Each arm of a drone ends in two motors, one facing up and one down. This part joins them to the arm.

- Arm: a tube, 60 mm outside, 1.5 mm wall, ending 35 mm beyond the motors' line. Datum: the tube's axis on that line.
- Motor seats: centres 88 mm above and below the axis, each leaning 3° about the arm, in opposite directions.
- Each motor has a 42 mm pilot, 2 mm high, and four M6 screws on a 48 mm square.
- Drain holes in the motors start 34.5 mm either side of centre, across the arm, and must stay clear.
- Lift: 900 N for the pair. The lean also twists the mount round the tube with 4 N m.
- If one motor stops, the other's 37 N m is unbalanced.
- It must come off the arm for repair. Rain; 240 a year.

Since the mount has to come off, it grips the tube as a split clamp and is not bonded. A 2 mm slit on one side is closed by two M5 screws. On the other side an M6 screw enters a hole in the tube: it sets the angle, and holds the 4 N m if the clamp should slip.

The body is milled from 6061, 70 mm long and 66 mm wide at the seats, which leaves the drains open by 1.5 mm a side. Two windows turn it into a ring with a box above and below: 4.5 mm side walls, 6 mm between tube and window, and 13 mm under each seat for the M6 threads. Two walls 57 mm apart take a single motor's torque as a push and a pull, far better than one central web of the same weight.

The outline is cut from one end and the windows from both; each seat is then machined with the part tilted 3°.

The part in build123d (millimetres):

```python
"""Motor mount. A split clamp on the tube's end with a canted seat above and below; the tube runs along x."""

import math
from build123d import *

CLEAR = {3: 3.4, 4: 4.5, 5: 5.5, 6: 6.6, 8: 9, 10: 10.5}  # clearance holes
PITCH = {3: 0.5, 4: 0.7, 5: 0.8, 6: 1, 8: 1.25, 10: 1.5}
TUBE_D = 60
MOUNT_L, MOUNT_W, MOUNT_D, MOUNT_Z, MOUNT_WALL, MOUNT_TOP = 70, 66, 78, 88, 4.5, 13
CANT = 3  # each motor leans about its arm, the upper one way and the lower the other
PINCH_Y, PINCH_X, PINCH_LUG, PINCH_SPOT, PINCH_TAP, SLIT = 40.5, 20, (46.5, 24), 14, 13, 2
LOCATOR_Y = 38
MOTOR_HOLES = 48
PILOT_D = 42
PILOT_H = 2
PILOT_SEAT = (PILOT_D + 0.05, PILOT_H + 0.5)
UP = (Align.CENTER, Align.CENTER, Align.MIN)
DOWN = (Align.CENTER, Align.CENTER, Align.MAX)
ALONG_Y = (90, 0, 0)
SIDES = (1, -1)
CUT = Mode.SUBTRACT


def sin(degrees):
    return math.sin(math.radians(degrees))


def cos(degrees):
    return math.cos(math.radians(degrees))


def tan(degrees):
    return sin(degrees) / cos(degrees)


def facing(origin, z, x=None):
    """The frame at origin whose z axis points along z."""
    return Plane(origin=origin, x_dir=x, z_dir=z).location


def corners(x, y):
    return [(a * x / 2, b * y / 2) for a in SIDES for b in SIDES]


def blended(sketch, radius):
    """The sketch with every inside corner rounded, as a cutter leaves it."""
    outline = sketch.faces()[0].outer_wire()
    return Face(outline.offset_2d(radius).offset_2d(-radius))


def tapped_hole(part, at, out, d, depth):
    """Cuts a blind tapped hole into the part being built: the thread at its major diameter, then three pitches of core hole and the drill's point."""
    core = (d - PITCH[d]) / 2
    floor = depth + 3 * PITCH[d]
    with BuildPart() as hole:
        with BuildSketch(Plane.XZ):
            Polygon((0, 0), (0, -floor - core * tan(31)), (core, -floor), (core, -depth), (d / 2, -depth), (d / 2, 0), align=None)
        revolve(axis=Axis.Z)
    part.part -= facing(at, out) * hole.part


MOTOR_SEATS = [Pos(0, 0, MOUNT_Z) * Rot(CANT, 0, 0), Pos(0, 0, -MOUNT_Z) * Rot(180 - CANT, 0, 0)]  # upper, lower


def mount_profile():
    half, rise = MOUNT_W / 2, MOUNT_W / 2 * tan(CANT)
    with BuildSketch() as window:
        inner = half - MOUNT_WALL
        Polygon((-inner, 0), (inner, 0), (inner, MOUNT_Z - MOUNT_TOP + rise), (-inner, MOUNT_Z - MOUNT_TOP - rise), align=None)
        Circle(TUBE_D / 2 + 6, mode=CUT)
        fillet(window.vertices(), 6.5)
    with BuildSketch() as outline:
        Polygon((-half, -MOUNT_Z + rise), (half, -MOUNT_Z - rise), (half, MOUNT_Z + rise), (-half, MOUNT_Z - rise), align=None)
        Circle(MOUNT_D / 2)
        Polygon((-half, MOUNT_D / 2), (-PINCH_LUG[0], PINCH_LUG[1] / 2), (-PINCH_LUG[0], -PINCH_LUG[1] / 2), (-half, -MOUNT_D / 2), align=None)
        with Locations((LOCATOR_Y, 0)):
            Rectangle(MOUNT_D, MOUNT_D, align=(Align.MIN, Align.CENTER), mode=CUT)
    with BuildSketch() as profile:
        add(blended(outline.sketch, 12))
        add(window.sketch, mode=CUT)
        add(window.sketch.mirror(Plane.XZ), mode=CUT)
        Circle(TUBE_D / 2, mode=CUT)
    return profile.sketch


with BuildPart() as mount:
    extrude(Plane.YZ * mount_profile(), amount=MOUNT_L / 2, both=True)
    Box(MOUNT_L, PINCH_LUG[0], SLIT, align=(Align.CENTER, Align.MAX, Align.CENTER), mode=CUT)
    with Locations(*[(s * PINCH_X, -PINCH_Y, 0) for s in SIDES]):
        Cylinder(CLEAR[5] / 2, PINCH_LUG[1] / 2, align=UP, mode=CUT)
        with Locations((0, 0, PINCH_LUG[1] / 2)):
            Cylinder(PINCH_SPOT / 2, MOUNT_D, align=UP, mode=CUT)  # spot face
    for s in SIDES:
        tapped_hole(mount, (s * PINCH_X, -PINCH_Y, -SLIT / 2), (0, 0, 1), 5, PINCH_TAP)
    Cylinder(6 / 2, MOUNT_D, rotation=ALONG_Y, align=DOWN, mode=CUT)  # M6 locating screw
    with Locations(*MOTOR_SEATS):
        Cylinder(PILOT_SEAT[0] / 2, PILOT_SEAT[1], align=DOWN, mode=CUT)
        with Locations(*corners(MOTOR_HOLES, MOTOR_HOLES)):
            Cylinder(6 / 2, MOUNT_TOP + 7, align=DOWN, mode=CUT)  # M6

result = mount.part
```
